The heating ribbon of a bag sealer grows by up to 0.8 mm in each pulse. This part keeps it taut and is also its rear terminal. Datum: centre of a boss face that looks down, inside the body; x points forward, along the ribbon.

- Fixing: an M3 screw from below at the datum, which also holds a cable terminal. A 3 mm peg stands down from the body at x 7.5 mm.
- The ribbon ends in an eyelet, 0.5 mm thick, with a 3.2 mm hole. Its hole lies at x −25 mm, its underside 21.8 mm above the datum. From the eyelet the ribbon climbs forward at 13.5° to the jaw. It must hook on without tools and not ride up.
- The way up passes between two moving steel legs, 16.6 mm apart.
- Pull on the ribbon: about 5 N, with little change as it grows.
- Current: 17 A in pulses up to 1.5 s.
- 60,000 a year, dry indoor use.

Spring and conductor in one piece means phosphor bronze, tinned for its contacts and made in a progressive die.

It is a leaf, 8 × 0.6 mm. The foot has two 3.2 mm holes, for screw and peg, so the pull can't turn it. It runs back to a bend of 2.5 mm inside radius, and an upright 22.8 mm long rises to the eyelet. Foot and upright flex together at roughly 1.3 N/mm, so 0.8 mm of growth costs only about 1 N. The die leaves the bend 11° more open than it sits; pulling the tip forward by 22.8 × sin 11° = 4.4 mm gives 5.7 N cold and 4.7 N hot. The stress at the bend is about 5.7 × 22/0.48 = 260 MPa.

The upright leans back by 15° and the ribbon's pull climbs at 13.5°, so the pull still draws the eyelet down, but as drawn by only 5.7 × sin 1.5° = 0.15 N. What keeps it on is that the climb, 2.3 mm over 9.7 mm, flattens if the eyelet rises: 1 mm up, it is atan(1.3/9.7) = 7.6°, and the pull draws the eyelet back down by 5.7 × sin 7.4° = 0.7 N. A tongue 2.2 mm wide passes through its hole, and the shoulders beside the tongue carry it. The leaf's 8 mm leaves 4.3 mm to each moving leg.

CAD program (CadQuery, mm):

```python
"""Tension spring."""

from math import cos, radians, sin, tan
import cadquery as cq

JAW_X = 6.5
EYE_HOLE = 3.2
EYE_X = 119.5
POST_Z = 93
POST_WASHER = 0.8
LEAF_W, LEAF_T, LEAF_R, LEAF_LEAN, TONGUE_W, TONGUE_L = 8, 0.6, 2.5, 15, 2.2, 3  # tension spring
LEAF_X = -88
LEAF_Z = 72
LEAF_PEG = 7.5
LEAF_TAIL = 11
HOOK_X = JAW_X - EYE_X
EYE_Z = POST_Z + POST_WASHER


def folded(t, r):
    """The sheet t thick, bent up at the knee with inside radius r."""
    s, c = sin(radians(LEAF_LEAN)), cos(radians(LEAF_LEAN))
    miter = t / 2 * tan(radians(90 - LEAF_LEAN) / 2)
    tip_x = LEAF_KNEE - (LEAF_RISE + TONGUE_L) * s
    tip_z = -t / 2 + (LEAF_RISE + TONGUE_L) * c
    return (
        cq.Workplane("XZ")
        .polyline([
            (LEAF_TAIL, 0),
            (LEAF_KNEE + miter, 0),
            (tip_x + t / 2 * c, tip_z + t / 2 * s),
            (tip_x - t / 2 * c, tip_z - t / 2 * s),
            (LEAF_KNEE - miter, -t),
            (LEAF_TAIL, -t),
        ])
        .close()
        .extrude(LEAF_W / 2, both=True)
        .edges("|Y").edges(cq.selectors.NearestToPointSelector((LEAF_KNEE + miter, 0, 0)))
        .fillet(r)
        .edges("|Y").edges(cq.selectors.NearestToPointSelector((LEAF_KNEE - miter, 0, -t)))
        .fillet(r + t)
    )


LEAF_RISE = (EYE_Z - LEAF_Z + LEAF_T / 2 * (1 - sin(radians(LEAF_LEAN)))) / cos(radians(LEAF_LEAN))  # up to the shoulders that carry the eye
LEAF_KNEE = HOOK_X - 0.67 - LEAF_X + LEAF_RISE * sin(radians(LEAF_LEAN))


def leaf_plan(tail, shoulder):
    half = [
        (LEAF_W / 2, tail),
        (LEAF_W / 2, shoulder),
        (TONGUE_W / 2, shoulder),
        (TONGUE_W / 2, shoulder + TONGUE_L),
    ]
    return (
        cq.Workplane("YZ")
        .polyline(half + [(-x, y) for x, y in reversed(half)])
        .close()
        .extrude(40, both=True)
        .edges("|X")
        .edges(cq.selectors.BoxSelector((-50, -TONGUE_W, shoulder - 1), (50, TONGUE_W, shoulder + 1)))
        .fillet(0.3)
        .edges("|X and (>Y or <Y)").fillet(1)
        .edges("|X and >Z").fillet(0.8)
    )


leaf = folded(LEAF_T, LEAF_R).intersect(
    leaf_plan(-20, LEAF_RISE)
    .rotate((0, 0, 0), (0, 1, 0), -LEAF_LEAN)
    .translate((LEAF_KNEE, 0, -LEAF_T / 2))
)
leaf = leaf.edges("|Z and >X").fillet(1)
leaf = leaf.cut(
    cq.Workplane("XY")
    .pushPoints([(0, 0), (LEAF_PEG, 0)])
    .circle(EYE_HOLE / 2)
    .extrude(2 * LEAF_T, both=True)
)

result = leaf
```
